A bearing in the middle of a conveyor hangs from a bar across the trough. The stem between them is the only support, and it also has to bring grease down to the bearing.

Heights are from the bearing's axis. The bearing's body has its flat top at 72 mm, with an M20 thread 31 mm deep and a grease hole below it. The bar's underside is at 265 mm. The bar is 15 mm thick with a 22 mm hole, and a 3 mm shim goes under it to set the height. A standard M8 x 1 grease nipple must be reachable above the bar.

The axis is pushed sideways with 2.1 kN, and 4.6 at starting, either way. The screw's flights turn 47 mm from the stem's centre line, and material flows past it. We need 120 a year.

Bending decides everything here. A plain M20 rod has a 16.9 mm root, and 2.1 kN acting 262 mm below the shim would stress it beyond 1,100 N/mm².

So the shank is 28 mm, still slim in the flow, and the threads are kept out of the bending. A 38 mm foot is drawn onto the body and a 48 mm collar up against the shim, so these faces pass the moment on. The worst section is at the collar's 8 mm fillet: 2.1 kN x 244 mm on 2,150 mm³ gives 238 N/mm², and about 520 at starting. Quenched and tempered 42CrMo4, which yields at about 650, covers that.

The faces do their work only while they are clamped. Under 2.1 kN the collar stays shut if it is held with 76 kN, so the top nut is tightened to about 350 N m, for 95 kN. At starting it would take 166 kN, more than the bored M20 can bear, so the collar then lifts at one edge and the thread takes some bending. It doesn't tip: 4.6 kN x 262 mm on 95 kN is a lever of 12.7 mm, and the collar reaches out 24. The foot needs 55 kN to stay shut at starting, and is tightened to about 240 N m, for 60 kN.

The stem is turned from bar, 276 mm long, with M20 threads at both ends. Two flats, 36 mm across, on the foot hold it while the top nut is tightened. A 6 mm bore runs right through for grease and is tapped M8 x 1 at the top. Zinc plating protects it.

The model, in OpenSCAD:

```openscad
// Hanger stem. Its M20 ends draw its foot onto the body and its collar under the bar, so that these faces take the bending and the threads little of it. It is bored for grease.
// z = 0 is its lower end, 45 mm above the bearing's axis. AXIS_Z, TOP_Z and STEM_Z are heights from the floor.

$fn = 96;
eps = 0.01;

DRILL_POINT = 140;
AXIS_Z = 300;
TROUGH_RISE = 265;  // from the axis to the top
TOP_Z = AXIS_Z + TROUGH_RISE;
HANGER_BOSS_H = 72;
STEM_D = 20;
STEM_SHANK_D = 28;
STEM_L = 276;
STEM_CHAMFER = 2;
STEM_BORE = 6;
STEM_ENGAGED = 27;
STEM_RELIEF_D = 16.4;
STEM_RELIEF_W = 5;
STEM_FOOT_D = 38;
STEM_FOOT_H = 18;
STEM_FOOT_FLATS = 36;
STEM_FOOT_FILLET = 3;
STEM_COLLAR_D = 48;
STEM_COLLAR_T = 10;
STEM_COLLAR_FILLET = 8;
HANGER_SHIM_T = 3;  // one washer between collar and bar, picked to bring the screws into line
STEM_Z = AXIS_Z + HANGER_BOSS_H - STEM_ENGAGED;
STEM_SHOULDER = TOP_Z - HANGER_SHIM_T - STEM_Z;
NIPPLE_D = 8;
NIPPLE_PITCH = 1;
NIPPLE_TAP_DEPTH = 9;
NIPPLE_DRILL_D = NIPPLE_D - NIPPLE_PITCH;
NIPPLE_DRILL_DEPTH = 12;

foot = STEM_ENGAGED + STEM_FOOT_H;
collar = STEM_SHOULDER - STEM_COLLAR_T;

// Points of an arc about a centre, from one angle to another.
function arc(centre, r, from, to, steps = $fn / 4) =
    [for (i = [0 : steps])
        let (a = from + (to - from) * i / steps)
        centre + r * [cos(a), sin(a)]];

// Of a drill's point or a centre hole.
function cone_depth(d, angle) = d / 2 / tan(angle / 2);

// A blind hole below z = 0, with the drill's point.
module drilled_hole(d, depth) {
    rotate_extrude()
        polygon([[0, eps], [d / 2, eps], [d / 2, -depth], [0, -depth - cone_depth(d, DRILL_POINT)]]);
}

// The (radius, height) outline of the stem, to revolve about Z.
module section() {
    polygon(concat(
        [
            [0, 0],
            [STEM_D / 2 - STEM_CHAMFER, 0],
            [STEM_D / 2, STEM_CHAMFER],
            [STEM_D / 2, STEM_ENGAGED - STEM_RELIEF_W],
            [STEM_RELIEF_D / 2, STEM_ENGAGED - STEM_RELIEF_W],
            [STEM_RELIEF_D / 2, STEM_ENGAGED],
            [STEM_FOOT_D / 2, STEM_ENGAGED],
            [STEM_FOOT_D / 2, foot]
        ],
        arc([STEM_SHANK_D / 2 + STEM_FOOT_FILLET, foot + STEM_FOOT_FILLET], STEM_FOOT_FILLET, 270, 180),
        arc([STEM_SHANK_D / 2 + STEM_COLLAR_FILLET, collar - STEM_COLLAR_FILLET], STEM_COLLAR_FILLET, 180, 90),
        [
            [STEM_COLLAR_D / 2, collar],
            [STEM_COLLAR_D / 2, STEM_SHOULDER],
            [STEM_D / 2, STEM_SHOULDER],
            [STEM_D / 2, STEM_L - STEM_CHAMFER],
            [STEM_D / 2 - STEM_CHAMFER, STEM_L],
            [0, STEM_L]
        ]
    ));
}

module stem() {
    difference() {
        rotate_extrude() section();

        // flats on the foot
        for (angle = [90, 270])
            rotate([0, 0, angle])
                translate([STEM_FOOT_FLATS / 2, -STEM_FOOT_D / 2, foot - STEM_FOOT_H - eps])
                    cube([STEM_FOOT_D, STEM_FOOT_D, 2 * STEM_FOOT_H]);

        translate([0, 0, STEM_L]) drilled_hole(NIPPLE_DRILL_D, NIPPLE_DRILL_DEPTH);
        translate([0, 0, -eps]) cylinder(d = STEM_BORE, h = STEM_L + 2 * eps);
        translate([0, 0, STEM_L - NIPPLE_TAP_DEPTH])
            cylinder(d = NIPPLE_D, h = NIPPLE_TAP_DEPTH + 2 * eps);  // M8 x 1
    }
}

stem();
```
